Two end beams of a small plotter's frame stand 496 mm apart, face to face, and this beam ties them together on each side. One M4 screw enters each end at 8 mm above and one at 8 mm below its centre line, and reaches 6 mm deep. A leg 24 mm wide is fixed to its outer face near each end by two M4 through screws with nuts, 16 mm apart, 8 mm below the centre line; the leg's middle lies 232 mm from the beam's middle, give or take 1 mm. A leg carries up to 20 N. A slide block passes 20 mm inside the outer face, and the legs' nuts must clear it too. The plotter stands indoors. Builders add M4 parts. 4,000 are needed a year.

The loads are small, so the end threads and the room inside settle the section: 8 × 24 mm, extruded in 6063-T6. That leaves 12 mm for the nuts. Two round ports run along it at ±8 mm and are drilled and tapped M4 at the ends, with at least 1.2 mm of wall round the thread except at a narrow opening on the inner side. A ribbed slot between them takes an M4 screw anywhere along one face.

With the leg at exactly 232 mm, its outer screw would begin 6.0 mm from the end and touch the tip of the end screw. I put the leg at 231.5 mm, which leaves 0.5 mm between them.

The cross holes are 4.1 mm, in two rows at ±8 mm, so the beam fits either side of the frame. Further pairs stand at 0, ±16, ±96, ±112, ±128 and ±207.5 mm. Saw, drill, tap and anodise finish it.

The part in build123d (millimetres):

```python
"""Side beam, along x from its middle. The slotted face, at +z, is the outer one; heights above and below the centre line run along y."""

import math
from build123d import *

GRID = 8                      # hole pitch in plates and brackets
HOLE = 4.1                    # grid hole for M4
M4 = 4
M4_PITCH = 0.7
M4_CORE = M4 - M4_PITCH
WIDE, THIN = 24, 8            # beam sections: 24 x 24, 8 x 24 and 8 x 8
WALL = 1.2                    # wall of the extrusions
EDGE_R = 0.5
SLOT_W, SLOT_D = M4_CORE, 6.5  # between the ribs, which take an M4 screw anywhere along the slot
RIB_H = 0.45
CELL_IN = SLOT_W / 2 + RIB_H + WALL
PORT_D, PORT_OPENING = 3, 1.5  # a screw port, drilled and tapped at the ends; the cell's narrow side beyond it is filled
END_THREAD = GRID             # into the first grid hole
SIDE_BEAM_L = 496
LEG_Y = 231.5                 # half a millimetre off the grid, so that the corner screws clear the legs' screws
SIDE_BEAM_HOLES = [-16, 0, 16] + [side * x for side in (-1, 1) for x in (96, 112, 128, LEG_Y - 3 * GRID, LEG_Y - GRID, LEG_Y + GRID)]
RIGHT, LEFT, BACK, FORE, UP, DOWN = (Vector(v) for v in ((1, 0, 0), (-1, 0, 0), (0, 1, 0), (0, -1, 0), (0, 0, 1), (0, 0, -1)))


def screw_slot(face, depth):
    """Open toward +y at y = face. The ribs of its two walls lie half a pitch apart, like the two sides of a thread."""
    flank = RIB_H * math.tan(math.radians(30))
    left, right = [[(side * (SLOT_W / 2 + rise), face - (k + lead) * M4_PITCH + along)
                    for k in range(int((depth - flank) / M4_PITCH - lead) + 1) for rise, along in ((0, flank), (RIB_H, 0), (0, -flank))]
                   for side, lead in ((-1, 1), (1, 1.5))]
    with BuildSketch() as slot:
        Polygon((-SLOT_W / 2, face), *left, (-SLOT_W / 2, face - depth), (SLOT_W / 2, face - depth), *right[::-1], (SLOT_W / 2, face), align=None)
    return slot.sketch


def flat_section():
    """8 x 24: a screw slot between two cells, each with a round port for an end screw."""
    slot = screw_slot(THIN / 2, SLOT_D)
    with BuildSketch(Plane.YZ) as section:
        RectangleRounded(WIDE, THIN, EDGE_R)
        add(slot, mode=Mode.SUBTRACT)
        with GridLocations(CELL_IN + GRID, 0, 2, 1):
            RectangleRounded(GRID - CELL_IN, THIN - 2 * WALL, EDGE_R, mode=Mode.SUBTRACT)
        with GridLocations(2 * GRID, 0, 2, 1):
            Circle(M4 / 2 + WALL)
            Circle(PORT_D / 2, mode=Mode.SUBTRACT)
        with GridLocations(2 * GRID - M4, 0, 2, 1):
            Rectangle(M4, PORT_OPENING, mode=Mode.SUBTRACT)
        fillet([v for v in section.vertices() if GRID - M4 / 2 < abs(v.X) < GRID and abs(v.Y) > M4 / 2], EDGE_R)
    return section.sketch


length = SIDE_BEAM_L
holes = SIDE_BEAM_HOLES
slot_screws = ()

with BuildPart() as beam:
    extrude(flat_section(), amount=length / 2, both=True)
    with Locations(*[(x, y, THIN / 2) for x in holes for y in (-GRID, GRID)]):
        Hole(HOLE / 2, THIN)
    for end in (LEFT, RIGHT):
        with Locations(Plane(end * length / 2, BACK, end)):
            with GridLocations(2 * GRID, 0, 2, 1):
                Hole(M4 / 2, END_THREAD)
    for x in slot_screws:
        with Locations((x, 0, THIN / 2)):
            Hole(M4 / 2, THIN)

result = beam.part
```
